On the right side of an underwater camera housing, a diver's gloved thumb works the focus through a turning shaft. Please design the lever on the outside.

The datum is the shaft's axis and the seat on the wall. The shaft is 5.95 mm thick and ends 10.5 mm above the seat. It has a flat 2 mm from its axis, facing forwards, from 6.3 mm up to the end. A retaining clip 11 mm across fills the space up to 4 mm above the seat. From the grip, the thumb lands 18 mm behind and 9 mm below the axis, and pushes forwards and 20° downwards.

The shaft swings 11° and needs up to 220 N mm, springs and seals included. The thumb should need no more than 20 N. A glowing disc 5.6 mm across must show on the pushed face. Salt water; 300 a year.

The thumb's place fixes the leverage. A push square to the face at that point acts 14.6 mm from the axis, so 220 N mm takes 15 N, inside the 20 N allowed.

The lever is milled from 6061 aluminium and anodised black against salt. One outline with two heights keeps it simple to cut. The hub is 14 mm across and runs from 4.3 to 11 mm above the seat, just clear of the clip. The paddle rises to 14 mm, so a glove finds it by feel.

The pushed face is tilted 20° to meet the thumb squarely. It is about 11 mm long over its rounded corners and nearly 10 mm high, with a flat of at least 7 mm each way, enough for the disc. Its top edge is rounded by 1.8 mm. An M3 set screw through the front of the hub bears on the shaft's flat, 8 mm above the seat, with 4 mm of metal for its thread. A broad web joins hub and paddle.

The part in CadQuery (millimetres):

```python
"""Right-hand lever."""

from math import cos, radians, sin
import cadquery as cq


def polar(r, angle, x=0, y=0):
    return x + r * cos(radians(angle)), y + r * sin(radians(angle))


HUB_Z = 4.3
SCREW_Z = 8
LEVER_TOP = 11
THUMB_FACE = (-18, -9)
THUMB_TILT = 20
THUMB_OUT = 14

hand = 1

upper, lower = (polar(r, 90 - THUMB_TILT, *THUMB_FACE) for r in (5, -7))
paddle = [(x, hand * y) for x, y in [upper, lower, (-13, -15), (-10, -6)]]

base = cq.Workplane("XY", origin=(0, 0, HUB_Z))
hub = base.circle(7).extrude(LEVER_TOP - HUB_Z)
arm = (
    base.polyline([*paddle[:3], (3.5, -6 * hand), (-3.5, 6 * hand)])
    .close()
    .extrude(LEVER_TOP - HUB_Z)
    .edges("|Z")
    .filter(lambda e: e.Center().x < -10)
    .fillet(2)
)
thumb = (
    base.polyline(paddle)
    .close()
    .extrude(THUMB_OUT - HUB_Z)
    .edges("|Z")
    .fillet(2)
    .faces(">Z")
    .edges()
    .fillet(1.8)
)

# The hole for a control shaft, and the M3 thread for the screw on its flat.
shaft = cq.Workplane("XY", origin=(0, 0, LEVER_TOP - 20)).circle(6 / 2).extrude(20)
set_screw = cq.Workplane("YZ", origin=(2, 0, SCREW_Z)).circle(3 / 2).extrude(18)

lever = hub.union(arm).union(thumb).cut(shaft).cut(set_screw)

result = lever
```
